We need a stiff backing for a soft foam pad, 296 x 336 mm and 36 mm thick, that presses cartons down under a robot's gripper. It hangs from a cylinder's end plate, 118 x 48 mm with its long side along the pad's short one, by four M6 threads at 52 x 28 mm in the pad's middle, and the foam is glued to its underside. The cylinder can push with up to 754 N; from its axis there are 156 mm of room to a plate behind and 171 mm to the next pad's half, and 800 are needed a year.

The load spreads over the whole pad but is held only in the middle, so the sheet sticks out 144 mm beyond the end plate on its long sides. Flat 3 mm aluminium would bend about 2.6 mm there at 754 N, and the foam's edge would press less than its middle.

Four rims bent up turn the sheet into a shallow tray, 25 mm deep. They keep the edges straight and the corners from sagging further, but they stand 89 mm and more outside the end plate, and the flat sheet between still bends. Reckoned as a round plate of the pad's area, clamped over the end plate's area, it gives up to about 1.8 mm at 754 N, with about 80 MPa at the end plate's edge and more at its corners; 5052-H32 yields at 160 MPa or above. The foam can take that bend: 754 N over the pad is 7.6 kPa, and soft foam gives 40%, here 14 mm, at about 4 kPa, so its edge still presses, though less than its middle. The rims point upward, away from the cartons, and leave the underside flat for the glue.

The tray is 296 x 336 mm outside, the same as the foam, so no hard edge stands past it. That leaves 8 mm to the plate behind and 3 mm to the pads' dividing line.

I laser-cut it from 5052-H32, which takes a square bend without cracking. Notches at the corners keep the rims apart, so nothing needs welding. Four 48 mm openings save about 60 g.

The model, in CadQuery:

```python
"""Pad tray."""

import math
import cadquery as cq


def grid(us, vs):
    return [(u, v) for u in us for v in vs]


def both(half, centre=0):
    return centre - half, centre + half


CLEAR = {3: 3.4, 4: 4.5, 5: 5.5, 6: 6.6, 8: 9, 10: 11, 12: 13.5}  # ISO 273, medium
BEND_RADIUS, BEND_K = 1.5, 0.43  # of the thickness
TRAY_SCREWS = grid(both(26), both(14))
TRAY_SIZE, TRAY_RIM, TRAY_WINDOWS = (290, 330), 22, grid(both(86), both(88))  # between the bend lines

t, relief = 3, 6
a, b = (s / 2 for s in TRAY_SIZE)
allowance = math.radians(90) * (BEND_RADIUS + BEND_K) * t


def channel(plane, at, half_width):
    """The floor with two opposite rims bent up, their bend lines at that distance from the middle."""
    flat = at - allowance / 2  # where the bend starts
    inner, outer = BEND_RADIUS * t, (1 + BEND_RADIUS) * t
    top = outer + TRAY_RIM - allowance / 2
    return (
        cq.Workplane(plane)
        .moveTo(-flat, 0)
        .lineTo(flat, 0)
        .tangentArcPoint((flat + outer, outer), relative=False)
        .lineTo(flat + outer, top)
        .lineTo(flat + inner, top)
        .lineTo(flat + inner, outer)
        .tangentArcPoint((flat, t), relative=False)
        .lineTo(-flat, t)
        .tangentArcPoint((-flat - inner, outer), relative=False)
        .lineTo(-flat - inner, top)
        .lineTo(-flat - outer, top)
        .lineTo(-flat - outer, outer)
        .tangentArcPoint((-flat, 0), relative=False)
        .close()
        .extrude(half_width, both=True)
    )


sides = channel("XZ", a, b - relief).edges("|X and >Z").fillet(2)
ends = channel("YZ", b, a - relief).edges("|Y and >Z").fillet(2)

# corner reliefs
tray = sides.union(ends).edges("|Z").edges("<Z").fillet(1)

windows = cq.Workplane("XY").pushPoints(TRAY_WINDOWS).circle(48 / 2).extrude(t)
screws = cq.Workplane("XY").pushPoints(TRAY_SCREWS).circle(CLEAR[6] / 2).extrude(t)

result = tray.cut(windows).cut(screws)
```
